Please design the floor of a robot's hollow base. A loop of loose, greased wires, under 1 kg, lies on it and slides to and fro as the robot turns through 340°. The floor also keeps the wires off the steel plate to which the base is bolted.

Datum is the underside of the base, with the turning axis as centre. The opening to be closed is Ø252. Round it lies a recess, Ø284 and 5 deep, with six M4 threads, 10 deep, equally spaced on Ø270. Nothing may stand below the datum, or the base won't sit flat. The place is dry and indoors, but greasy. We build 1,000 robots a year, each with one floor.

The load is only the weight of the wires, so a flat sheet does the job. Laser-cut DC01, 2 thick, needs no tool and is zinc plated against rust.

The disc is Ø282, which leaves 1 all round in the recess. Six Ø4.5 holes on Ø270 take M4 button-head screws. Sheet and head together take 2 + 2.2 = 4.2 of the 5 available, so 0.8 stays free above the floor plate. Cap heads 4 high would stand out by 1.

The inside face has no ribs, bends or screw heads within the opening, so the wire loop finds nothing to catch on.

The part in FreeCAD (millimetres):

```python
"""Base floor. z = 0 is its inside face, which lies 5 above the datum; z points down."""

import math

import FreeCAD as App
import Part
from FreeCAD import Vector

CLEARANCE = {3: 3.4, 4: 4.5, 5: 5.5, 6: 6.6, 8: 9, 10: 11, 12: 13.5, 16: 18}


def spaced(count, first=0):
    return tuple(first + 360 * k / count for k in range(count))


FLOOR_D = 282
FLOOR_PCD = 270
FLOOR_BOLTS = spaced(6)
LID_T = 2


def floor_blank():
    blank = Part.makeCylinder(FLOOR_D / 2, LID_T)
    holes = []
    for angle in FLOOR_BOLTS:
        a = math.radians(angle)
        centre = Vector(FLOOR_PCD / 2 * math.cos(a), FLOOR_PCD / 2 * math.sin(a), 0)
        holes.append(Part.makeCylinder(CLEARANCE[4] / 2, LID_T + 2, centre - Vector(0, 0, 1)))
    return blank.cut(holes)


result = floor_blank()
Part.show(result)
```
